- Tread of a driven wheel on a robot vacuum cleaner. It must grip smooth floors, rugs and the edges of 12 mm sills without marking them.
- Wheel: ABS rim of 53 mm diameter, 14 mm wide, with a flange of 58 mm diameter at its inboard side. Six keys on the rim, 1.6 mm wide, 1.2 high and 12 long.
- Axle to floor: 32 mm.
- Clear space round the wheel: 66 mm diameter, 18 mm wide.
- Load up to 18 N; driving torque up to 0.4 N m.
- 1,000 h of running through dust and hair. It must never creep round or walk off the rim.
- 600,000 a year.

Grip without marks calls for a soft elastomer, and a tyre that must never creep is best moulded where it stays. So a TPE grade that bonds to ABS is shot straight onto the wheel.

Peak torque puts 0.4 / 0.0265 = 15 N on the rim. Should the bond let go, the six keys still share it at 2.5 N each. The flange keeps the tyre from moving inboard; outboard the bond alone holds it.

The body is 3.5 mm thick, out to 30 mm radius. Blocks stand 2 mm higher and reach the 32 mm that the axle height asks for. There are 24 on each side, staggered by half a pitch, so an edge meets a sill every 4.2 mm. A thin rib, 0.7 mm lower than the blocks, joins the rows in the middle.

The mould parts round that rib and opens along the axle. The blocks therefore run straight out to the sides with no undercut.

The model, in FreeCAD:

```python
"""Tyre. Moulded onto the wheel's rim and keys, up to its flange.
Z runs along the axle, outboard from the tyre's middle."""

import math
import FreeCAD as App
import Part
from FreeCAD import Vector

DRAFT = 0.55
SMALL_COVE = 0.8  # radius of inside corners
TYRE_D, TYRE_WIDTH, TREAD_BLOCKS = 64, 14, 24
AXIS = Vector(0, 0, 1)


def outline(*corners):
    """A face through corners (radius, z) or (radius, z, rounding)."""
    points, turns = [Vector(c[0], 0, c[1]) for c in corners], []
    for k, (corner, point) in enumerate(zip(corners, points)):
        if len(corner) < 3:
            turns.append([point])
            continue
        back = (points[k - 1] - point).normalize()
        ahead = (points[(k + 1) % len(points)] - point).normalize()
        half_angle = back.getAngle(ahead) / 2
        reach = corner[2] / math.tan(half_angle)
        rise = corner[2] / math.sin(half_angle) - corner[2]
        turns.append([point + back * reach, point + (back + ahead).normalize() * rise, point + ahead * reach])
    edges = []
    for turn, following in zip(turns, turns[1:] + turns[:1]):
        if len(turn) > 1:
            edges.append(Part.Arc(*turn).toShape())
        edges.append(Part.LineSegment(turn[-1], following[0]).toShape())
    return Part.Face(Part.Wire(edges))


def turned(*profile, start=0):
    """Revolves corners (radius, z) about Z, from a start angle."""
    return outline(*profile).revolve(Vector(), AXIS, 360).rotated(Vector(), AXIS, start)


def polar(shape, count, start=0):
    return [shape.rotated(Vector(), AXIS, start + k * 360 / count) for k in range(count)]


RIM_R = 26.5
tread, carcass, half = TYRE_D / 2, TYRE_D / 2 - 2, TYRE_WIDTH / 2

# carcass, with the rim's shape inside; its seam lies in a key's slot
body = turned((RIM_R + 0.1, -half, SMALL_COVE), (carcass, -half, 0.6), (carcass, half, 0.6),
              (RIM_R - 0.5, half), (RIM_R - 0.05, half - 0.4), start=30)

# band around the middle; its seam lies under the tread blocks
band = turned((carcass - 1, -1), (carcass, -1), (tread - 0.7, -0.8), (tread - 0.7, 0.8), (carcass, 1), (carcass - 1, 1),
              start=90 / TREAD_BLOCKS)

# tread block, its flanks running out to the tread's circle
root = Vector(carcass - 1, 2.7, 0)
flank = (Vector(tread + 1, 1.7, 0) - root).normalize()
foot = root - flank * root.dot(flank)
tip = foot + flank * math.sqrt(tread**2 - foot.Length**2)
root_2, tip_2 = Vector(root.x, -root.y, 0), Vector(tip.x, -tip.y, 0)
block = Part.Face(Part.Wire([
    Part.LineSegment(root_2, tip_2).toShape(),
    Part.Arc(tip_2, Vector(tread, 0, 0), tip).toShape(),
    Part.LineSegment(tip, root).toShape(),
    Part.LineSegment(root, root_2).toShape(),
]))
blocks = []
for way, start in ((1, 0), (-1, 180 / TREAD_BLOCKS)):
    blocks += polar(block.extrude(Vector(0, 0, way * (half - 0.6))), TREAD_BLOCKS, start)

# keys of the tyre
lean = (TYRE_WIDTH - 2) * math.tan(math.radians(DRAFT))
key = Part.makeWedge(RIM_R - 1, -half, -0.8, -0.8 + lean, RIM_R - 1 + lean,
                     RIM_R + 1.2, half - 2, 0.8, 0.8 - lean, RIM_R + 1.2 - lean)
key = key.rotated(Vector(), Vector(1, 0, 0), 90)

tyre = body.fuse([band] + blocks).removeSplitter()
result = tyre.cut(polar(key, 6, 30)).removeSplitter()
Part.show(result)
```
